Behind the front shell of a cleaning robot, one piece has to hold the shell and six small sensors, so that all come off together by two screws; we build 3,000 a year. Heights count from the deck and widths from the centre line: the deck offers M4 threads at ±150 mm, 14 below its top, under notches 28 mm wide in its front edge, and reached from the front through a slot in the shell, while the shell's bosses for 4.2 mm tapping screws end at ±105, 44 up, and ±80, 244 up, 2 mm ahead of the threaded faces. The sensors have M3 threads side by side in pairs 24 mm apart: sonars at ±150, 65 up, line lasers at ±143, 15 up, leaning 12 degrees outward, and a camera at 0, 15 up; a second camera at 0, 272 up has its pair 52 apart, and each sensor's plug leaves to the rear and needs a 14 mm hole.

Shell and sensors have to stay aligned when a mechanic takes them off, so one sheet carries them all. It is 2 mm mild steel, which just fills the step between the deck's threads and the shell's bosses. Laser cutting places every hole in one pass, and powder coating protects it.

The outline is 336 mm wide at the foot and narrows to 80 at the top, because only one camera sits up there. Two tabs, 24 mm wide, reach below the deck to the threads, where a screwdriver comes through the slot.

Two screws so low would let the tall plate rock. Its lower edge therefore has two folded feet, each 104 mm long, that stand on the deck behind it and stop it from tipping back when the shell is bumped. Forward they would lift, and there the two tabs alone hold it: enough for the weight of the shell, but at the screws they yield at 2 x 19.5 x 2² / 6 x 235 = 6100 N mm, a pull of some 20 N at the top camera. Every sensor has a 14 mm hole behind it for its plug. The top camera's hole would leave only 1 mm of steel above it, so it is open upward.

CAD program (FreeCAD, mm):

```python
"""Sensor plate. z counts from the floor, with the deck's top at 201; the front looks toward -y."""

import math
import FreeCAD as App
import Part
from FreeCAD import Vector

SIDES = (1, -1)
CLEAR = {3: 3.4, 4: 4.5, 5: 5.5, 6: 6.6}  # clearance holes by size of thread
SONAR_X = 150
SONAR_Z = 266
SLIT_X = 143
SLIT_Z = 216
SLIT_LEAN = 12
EYE_Z = 216
DROP_Z = 473
SHEET = 2
DECK_TOP = 201
SENSOR_PLATE_Y = -228
SHELL_BOSSES = tuple((s * x, z) for s in SIDES for x, z in ((105, 245), (80, 445)))
FRONT_SCREWS = tuple((s * 150, 187) for s in SIDES)  # x, z of the deck's threads, reached through the shell's slot
PLUG_HOLE = 14  # passes the plug of a sensor's lead


def prism(points, way):
    """A closed polygon through the points, extruded."""
    return Part.Face(Part.makePolygon(points + points[:1])).extrude(way)


def rounded(solid, r, middles):
    """Fillets the edges that have their middles at these points."""
    edges = [e for e in solid.Edges if any(e.CenterOfMass.distanceToPoint(p) < 1e-3 for p in middles)]
    return solid.makeFillet(r, edges)


def holes(spots, d):
    """Drills for the sheet at (x, z)."""
    return [Part.makeCylinder(d / 2, 3 * SHEET, Vector(x, SENSOR_PLATE_Y - SHEET, z), Vector(0, 1, 0)) for x, z in spots]


FRONT_SENSORS = {  # name: (x, z, turn about its own axis) of each copy, and half the pitch of its two screws
    "Front sonar": (((SONAR_X, SONAR_Z, 0), (-SONAR_X, SONAR_Z, 180)), 12),
    "Slit laser": (tuple((s * SLIT_X, SLIT_Z, -s * SLIT_LEAN) for s in SIDES), 12),
    "Laser camera": (((0, EYE_Z, 0),), 12),
    "Drop camera": (((0, DROP_Z, 0),), 26),
}
SENSOR_SCREWS = [
    (x + s * pitch * math.cos(math.radians(turn)), z + s * pitch * math.sin(math.radians(turn)))
    for copies, pitch in FRONT_SENSORS.values() for x, z, turn in copies for s in SIDES
]

y, z = SENSOR_PLATE_Y + SHEET / 2, DECK_TOP + SHEET / 2
front, back = SENSOR_PLATE_Y, SENSOR_PLATE_Y + SHEET
through = Vector(0, SHEET, 0)

half = [(40, DROP_Z + 8), (92, 455), (168, 285), (168, z + 3)]
corners = half + [(-u, v) for u, v in half[::-1]]
plate = prism([Vector(u, front, v) for u, v in corners], through)
plate = rounded(plate, 10, [Vector(s * 92, y, 455) for s in SIDES])

# Flanges on the deck, bent at an inner radius of SHEET
added = []
for s in SIDES:
    start = min(s * 20, s * 124)
    profile = [(y + 15, DECK_TOP), (front, DECK_TOP), (front, z + 6),
               (back, z + 6), (back, DECK_TOP + SHEET), (y + 15, DECK_TOP + SHEET)]
    flange = prism([Vector(start, u, v) for u, v in profile], Vector(104, 0, 0))
    flange = rounded(flange, 2 * SHEET, [Vector(s * 72, front, DECK_TOP)])
    flange = rounded(flange, SHEET, [Vector(s * 72, back, DECK_TOP + SHEET)])
    added.append(flange)

# Tabs for the deck's screws
for x, low in FRONT_SCREWS:
    tab = Part.makeBox(24, SHEET, z + 3 - (low - 6), Vector(x - 12, front, low - 6))
    added.append(rounded(tab, 5, [Vector(x + s * 12, y, low - 6) for s in SIDES]))

plate = plate.multiFuse(added).removeSplitter()

tools = holes(SHELL_BOSSES + FRONT_SCREWS, CLEAR[4])
tools += holes(SENSOR_SCREWS, CLEAR[3])
tools += holes([c[:2] for name, (copies, _) in FRONT_SENSORS.items() if name != "Drop camera" for c in copies], PLUG_HOLE)

# the drop camera's is open at the top
r, start = PLUG_HOLE / 2, front - SHEET
arc = Part.Arc(Vector(-r, start, DROP_Z), Vector(0, start, DROP_Z - r), Vector(r, start, DROP_Z)).toShape()
sides = Part.makePolygon([Vector(r, start, DROP_Z), Vector(r, start, DROP_Z + PLUG_HOLE),
                          Vector(-r, start, DROP_Z + PLUG_HOLE), Vector(-r, start, DROP_Z)])
tools.append(Part.Face(Part.Wire([arc] + sides.Edges)).extrude(Vector(0, 3 * SHEET, 0)))

result = plate.cut(tools).removeSplitter()
Part.show(result)
```
